This part closes the gear case that carries the right drive wheel of a robot vacuum cleaner; 300,000 are needed a year. Places are in mm from the wheel's axle, ahead and up. The case's rim wraps round the axle's gear (radius about 20, bulging to 24 at the front and below), the motor at 42, 16.5 (radius 15) and the arm's pivot at 50, −9.5 (radius 5.6).

Three 2.2 mm screws enter the rim at 19, −12.7; 28.5, 24 and −14.8, 17.6. Two 2 mm gear pins, at 20.30, 7.39 and 37.53, 2.18, stand 2.0 mm above the rim, up to 2.5 with tolerance, and need their free ends held against 30 N at wheel stall. Gear hubs run against the inner face. A 4.5 mm post for the suspension spring's hook ends level with the rim at 43, 36, and the hook must not slip off. The wheel well leaves 4.5 mm outboard of the rim. Hair and grit must stay out.

The pins set the gears' centre distances, so the cover has to be stiff and hold its size. Glass-filled nylon, injection moulded, does both, and the holes come out of one mould in their true places.

The plate is 2.2 mm thick and follows the case's rim. Two bosses on its outside hold the pins in blind holes of 2.05 mm: a slip fit, because the cover has to drop over both pins at once. The holes are 2.7 mm deep, so the longest pin does not lift the cover off its rim, and a 0.9 mm floor keeps dirt out. With 1.7 mm of pin engaged beyond the lead-in, 30 N gives 30 / (2 × 1.7) = 9 MPa. The bosses stand 3.6 mm above the rim, inside the 4.5 mm of the well.

An ear of 3.5 mm radius covers the end of the spring's post and overlaps it by more than 1 mm all round, which traps the hook. The screw heads are sunk 1.1 mm. The outer edge has a 1.4 mm radius.

The model, in FreeCAD:

```python
"""Right arm cover. x = 0 is its face on the case's rim, and its outside faces -x; y runs to the rear and z up, with the wheel's axle at y = 7, z = 31.5."""

import math
import FreeCAD as App
import Part
from FreeCAD import Vector

DRAFT = 0.6
LEAN = math.tan(math.radians(DRAFT))
WALL = 2.2
SMALL = dict(d=2.2, head=4.2, high=1.8, pilot=1.75, clear=2.5, boss=4.8)
STAGE_1 = (0.5, 12, 48)
STAGE_2 = (0.6, 12, 48)
WHEEL_STAGE = (0.8, 12, 42)
SHIFT = 0.3
GEAR_ROOM = 13.3
GEAR_PIN = 2
GEAR_PIN_L = 18
PIN_SLIP = 0.05
PIN_SEAT = 2.7
PIN_BOSS = 4.6
PIN_FLOOR = 0.9
PIN_ROOM = GEAR_PIN_L - PIN_SEAT - GEAR_ROOM + 0.7  # depth of a cover's hole, which takes the longest pin of the standard
CASE_DEPTH = WALL + GEAR_ROOM
LEAD_IN = 0.3
TYRE_D = 63
AXLE = (7, TYRE_D / 2)
PIVOT = (-43, 22)
WHEEL_MOTOR = (-35, 48)
CRADLE_R = 15
ARM_SCREWS = [(-12, 18.8), (-21.5, 55.5), (21.8, 49.1)]
ARM_HORN = (-36, 67.5)
HORN_D = 4.4
HOUSING_R, SHOULDER_AT, SHOULDER_R, SHOULDER_ROOT = 24.5, (5, 11.5), 4.5, 0.3  # the round housing at the axle stands out under the arm, with a shoulder in front
OUTWARD = Vector(-1, 0, 0)


def toward(start, length, angle):
    return (start[0] + length * math.cos(math.radians(angle)), start[1] + length * math.sin(math.radians(angle)))


def bearing(a, b):
    return math.degrees(math.atan2(b[1] - a[1], b[0] - a[0]))


def centres(stage):
    return stage[0] * (stage[1] + stage[2]) / 2


def tip_radius(stage):
    return stage[0] * (stage[2] / 2 + 1 - SHIFT)


def between(a, to_a, b, to_b):
    """The point at those distances from a and b, on the left of the line from a to b."""
    apart = math.dist(a, b)
    return toward(a, to_a, bearing(a, b) + math.degrees(math.acos((to_a**2 + apart**2 - to_b**2) / (2 * to_a * apart))))


WHEEL_SECOND = toward(AXLE, centres(WHEEL_STAGE), 160)
WHEEL_FIRST = between(WHEEL_SECOND, centres(STAGE_2), WHEEL_MOTOR, centres(STAGE_1))
WHEEL_SHAFTS = [AXLE, WHEEL_SECOND, WHEEL_FIRST, WHEEL_MOTOR]


def at(point, level):
    """A point of the side view, at that height above the rim."""
    return Vector(-level, point[0], point[1])


def belt(*circles, grow=0, level=0):
    """The line of a belt that runs anticlockwise round circles (centre, radius), which may touch; it passes behind those of negative radius."""
    circles, runs = [(centre, radius + grow) for centre, radius in circles], []
    for (a, ra), (b, rb) in zip(circles, circles[1:] + circles[:1]):
        slant = (ra - rb) / math.dist(a, b)
        normal = bearing(a, b) - math.degrees(math.acos(round(slant) if math.isclose(abs(slant), 1) else slant))
        runs.append((toward(a, ra, normal), toward(b, rb, normal), normal))
    edges = []
    for (start, end, normal), (following, _, next_normal), (centre, radius) in zip(runs, runs[1:] + runs[:1], circles[1:] + circles[:1]):
        if math.dist(start, end) > 1e-6:
            edges.append(Part.LineSegment(at(start, level), at(end, level)).toShape())
        turn = (next_normal - normal) % 360
        if radius < 0:
            turn -= 360
        middle = toward(centre, radius, normal + turn / 2)
        edges.append(Part.Arc(at(end, level), at(middle, level), at(following, level)).toShape())
    return Part.Wire(edges)


def holes(diameter, places, start, end):
    return [Part.makeCylinder(diameter / 2, end - start, at(place, start), OUTWARD) for place in places]


def cones(diameter, places, start, end, taper):
    """Round prisms that have their diameter at the level start and narrow on the way to end."""
    high = end - start
    small = diameter / 2 - high * math.tan(math.radians(taper))
    return [Part.makeCone(diameter / 2, small, high, at(place, start), OUTWARD) for place in places]


def bore(diameter, places, mouth, bottom):
    """A straight hole with a lead-in chamfer."""
    return holes(diameter, places, mouth, bottom) + cones(diameter + 2 * LEAD_IN, places, mouth, mouth + LEAD_IN + 0.1, 45)


def arm_outline(grow=0, level=0):
    """A flat belly from the pivot, then a shoulder down to the round housing of the axle's gear."""
    round_gear = tip_radius(WHEEL_STAGE) + 2.8
    root = (SHOULDER_AT[0] - SHOULDER_R - SHOULDER_ROOT, SHOULDER_AT[1] + 0.7)
    crown = between(SHOULDER_AT, HOUSING_R - SHOULDER_R, AXLE, HOUSING_R - round_gear)
    housing = [(root, -SHOULDER_ROOT), (SHOULDER_AT, SHOULDER_R), (crown, HOUSING_R), (AXLE, round_gear)]
    return belt(*housing, (ARM_SCREWS[2], 3.8), (WHEEL_MOTOR, CRADLE_R + 0.3), (PIVOT, 5.8), grow=grow, level=level)


def arm_horn():
    return belt((ARM_HORN, HORN_D / 2 + 1.3), ((ARM_HORN[0], ARM_HORN[1] - 6), 5))


ARM_SINK = 1.1


def make_right_arm_cover():
    rim = arm_outline(-CASE_DEPTH * LEAN)
    outside = arm_outline(-(CASE_DEPTH + WALL) * LEAN, WALL)
    cover = Part.makeLoft([rim, outside], True, True)
    cover = cover.makeFillet(WALL - 0.8, [e for e in cover.Edges if e.CenterOfMass.x < -WALL + 0.01])
    horn = Part.Face(arm_horn()).extrude(OUTWARD * WALL)
    bosses = cones(PIN_BOSS, WHEEL_SHAFTS[1:3], WALL, PIN_ROOM + PIN_FLOOR, 3)
    cover = cover.fuse([horn] + bosses).removeSplitter()
    cuts = bore(GEAR_PIN + PIN_SLIP, WHEEL_SHAFTS[1:3], 0, PIN_ROOM)
    cuts += holes(SMALL["clear"], ARM_SCREWS, 0, WALL)
    cuts += holes(SMALL["head"] + 0.5, ARM_SCREWS, WALL - ARM_SINK, WALL)
    return cover.cut(cuts).removeSplitter()


result = make_right_arm_cover()
Part.show(result)
```
